Each side brush of our yard sweeper hangs on an arm that can swing 10 degrees inward when it meets a kerb. There is one arm on each side of the machine, 120 a year, and one part should serve both.

Datum is the swing axis; x points outward, y forward. A steel sleeve of 30 mm diameter stands on that axis and is fixed in the arm. The brush's gearmotor sits on top at (0, 265): an 80 mm square face with a 40 mm pilot and four M5 holes on a 72 mm circle, at 45 degrees. A spring's lug, 20 mm wide, is welded on at (33, 118). A 5 mm rib stands on the line x = 0 from the sleeve to y = 215.

A belt guard stands 30 mm inboard of the axis, from behind the arm to y = 120, and must not be touched at full swing. A knock from ahead bends the arm with 50 N m at the axis, falling to nothing at the motor. Hands get near it.

The guard and the spring lug shape this arm. When it swings 10 degrees inward, a point 120 mm ahead moves in by about 21 mm. The inner edge is therefore cut back to x = -6 between y = 65 and 165, and at full swing it stays about 3 mm clear of the guard. The corner beside the sleeve, at (-23, 22), stays about 4 mm clear. The outer edge moves out to x = 47, which gives the lug a seat. The front end widens to 91 mm under the motor.

The most heavily loaded section is just ahead of the sleeve, about 41 mm wide, and sees some 44 N m. In 6 mm plate that is 180 MPa without counting on the rib, and S235 holds it. Plate of 5 mm would come to 260 MPa and yield.

The arm is laser cut, with corners rounded to 14 mm and its edges broken for the hands. Being flat, it serves the other side when turned over. Holes of 30.2 and 40.2 mm locate sleeve and motor. It is powder coated after welding.

The part in FreeCAD (millimetres):

```python
"""Side arm."""

import math
import FreeCAD as App
import Part
from FreeCAD import Vector

MOTOR_PILOT = 40
BRUSH_MOTOR_PCD = 72
ARM_T = 6
LIFT_Y = 840
BRUSH_Y = 1105
BRUSH_ARM = BRUSH_Y - LIFT_Y
SLEEVE_D = 30
CLEAR = {3: 3.4, 4: 4.5, 5: 5.5, 6: 6.6, 8: 9, 10: 11}


def polar(r, angle, centre=(0, 0)):
    return centre[0] + r * math.cos(math.radians(angle)), centre[1] + r * math.sin(math.radians(angle))


def circle_of(pcd, count, start=0, centre=(0, 0)):
    return [polar(pcd / 2, start + 360 * k / count, centre) for k in range(count)]


def holes(d, spots, low, high):
    return [Part.makeCylinder(d / 2, high - low, Vector(x, y, low)) for x, y in spots]


points = [(-23, -21), (21, -21), (21, 30), (47, 105), (47, BRUSH_ARM + 44), (-44, BRUSH_ARM + 44), (-44, BRUSH_ARM - 44), (-6, BRUSH_ARM - 100), (-6, 65), (-23, 22)]
outline = Part.makePolygon([Vector(x, y, 0) for x, y in [*points, points[0]]])
arm = Part.Face(outline).extrude(Vector(0, 0, ARM_T))
arm = arm.makeFillet(14, [e for e in arm.Edges if e.BoundBox.ZLength > ARM_T / 2])

arm = arm.cut(
    holes(SLEEVE_D + 0.2, [(0, 0)], 0, ARM_T)
    + holes(MOTOR_PILOT + 0.2, [(0, BRUSH_ARM)], 0, ARM_T)
    + holes(CLEAR[5], circle_of(BRUSH_MOTOR_PCD, 4, 45, (0, BRUSH_ARM)), 0, ARM_T)
)

result = arm
Part.show(result)
```
